The camera in our small submarine looks ahead from inside the hull, and the bow needs a window in front of it. The space behind the window floods, so water stands on both sides.

Datum: the front plane of the nose moulding, on the boat's axis. The nose is 69 mm in outside radius there, and the window should run on flush from it. A conical spigot stands forward from the nose to locate the window: 66.4 mm radius at the plane, 63.5 mm at its front, 5 mm ahead. The joint is cemented. The lens is on the axis, 90 mm behind the plane.

The bow will meet pool walls at 0.5 m/s; with the water it carries, the boat brings about 2 J. The picture must not be distorted or spoiled by marks. Quantity: 2,000 a year.

A dome meets a wall at a point on its crown and spreads the blow, where a flat pane would take it at an edge. I mould it in polycarbonate for toughness; the 2 J bump is still to be tested.

It is part of a sphere of 76.9 mm radius, 43 mm deep, which brings its edge to the nose's 69 mm. The wall is an even 2 mm, and with water on both sides an even wall hardly bends the light. It is less than half a sphere, so it widens all the way to the rim and leaves the mould without added draft.

Inside, the rim clears the spigot by about 0.4 mm, which is room for cement. A straight land 1.5 mm deep squares off the outer edge, so that the rim beds flat on the nose. The gate is on that rim, and its mark stays out of the picture.

The model, in build123d:

```python
"""Dome. The origin is the outside of its crown and z points aft, so the nose's front plane is at z = 43."""

from build123d import *

WALL = 2
DOME_END, DOME_BASE_R = 43, 69
DOME_R = (DOME_BASE_R**2 + DOME_END**2) / (2 * DOME_END)
CUT, KEEP = Mode.SUBTRACT, Mode.INTERSECT


def outline(*corners, plane=Plane.XY):
    """A face through corners (u, v) or (u, v, radius) that looks along the plane's normal."""
    face = Face(Wire.make_polygon([c[:2] for c in corners]))
    if face.normal_at().Z < 0:
        face = Face(Wire.make_polygon([c[:2] for c in corners[::-1]]))
    for c in corners:
        if len(c) == 3:
            face = face.fillet_2d(c[2], [face.vertices().sort_by_distance(c[:2])[0]])
    return plane.from_local_coords(face)


with BuildPart() as dome:
    with BuildSketch(Plane.XZ):
        with Locations((0, DOME_R)):
            Circle(DOME_R)
        add(outline((0, DOME_END - 1.5), (DOME_BASE_R, DOME_END - 1.5), (DOME_BASE_R, DOME_END), (0, DOME_END)))  # the rim's land
        with Locations((0, DOME_R)):
            Circle(DOME_R - WALL, mode=CUT)
        Rectangle(DOME_R, DOME_END, align=Align.MIN, mode=KEEP)
    revolve(axis=Axis.Z)

result = dome.part
```
